In a small slide, one fixed piece holds the return spring's still end and stops the carriage. Datum: the base's end face x 0, x inwards; base underside z 0; mm.
- Base: a notch 6.5 wide, open at x 0, ends in a wall at x 6.35 that reaches z 4.15. An M2.5 thread enters that wall at z 2.3.
- Nothing may stand out past x 0 or below z 0, the M2.5 cap screw's head (4.5 × 2.5) included.
- Carriage: a tunnel 7 wide, with a round top centred at z 7.9, passes over the piece. Its underside is at z 4.35, and its end wall must stop at x 6.35 with up to 100 N towards x 0.
- Spring: 4.5 diameter, axis z 7.9, up to 15 N. At the stop its far end is at x 21.25, and it needs 18 mm.
- Wiped with alcohol; 900 a year.

Both spring and carriage push the post's upper part away from the base, and one low screw has to hold it. So the height of the stop contact matters most. Above z 5.2 the inner face is cut back 0.3 mm, and the carriage meets only the toe below, at about z 4.8. The stop then puts 100 × 4.8 / 2.3 = 209 N on the screw, where a contact at the spring's height would put 343 N. The spring adds 15 × 7.9 / 2.3 = 52 N.

The post is 303, milled from flat bar and passivated. It is 6.35 wide with a round top, which leaves about 0.3 mm in the tunnel. A U-shaped recess 3.6 deep hides the screw head and leaves 2.75 mm of metal under it.

The spring sits in a 4.8 mm bore that starts 4 mm behind the stop face. This guides its end and gives it 18.9 mm at the stop.

The part in OpenSCAD (millimetres):

```openscad
// Spring post.

$fn = 96;
eps = 0.01;

HEIGHT = 12.7;
NOTCH_W = 6.5;
ARCH_Z = 7.9;
POST_W = 6.35;
POST_L = 6.35;
POST_NOOK_W = 4.7;
POST_NOOK = 3.6;
POST_SCREW_Z = 2.3;
POST_TOE = 5.2;
POST_RELIEF = 0.3;  // only the toe, close over the screw, meets the carriage
POST_CLEAR = 2.7;  // M2.5
SPRING_BORE = 4.8;
SPRING_DEPTH = 4;


// A hole at height z, drilled from the inner face, at x = POST_L, towards x = 0.
module drilled(z, d, depth) {
    translate([POST_L + eps, 0, z])
        rotate([0, -90, 0])
            cylinder(d = d, h = depth + eps);
}


// A round-topped section across the travel, from z = -below up, extruded along x.
module arch(width, centre_z, length, below = 0) {
    rotate([90, 0, 90])
        linear_extrude(length) {
            translate([0, centre_z])
                circle(d = width);
            translate([-width / 2, -below])
                square([width, centre_z + below]);
        }
}


difference() {
    arch(POST_W, ARCH_Z, POST_L);
    translate([-eps, 0, 0])
        arch(POST_NOOK_W, POST_SCREW_Z, POST_NOOK + eps, below = eps);
    translate([POST_L - POST_RELIEF, -NOTCH_W / 2, POST_TOE])
        cube([POST_RELIEF + eps, NOTCH_W, HEIGHT]);
    drilled(POST_SCREW_Z, POST_CLEAR, POST_L);
    drilled(ARCH_Z, SPRING_BORE, SPRING_DEPTH);  // spring seat
}
```
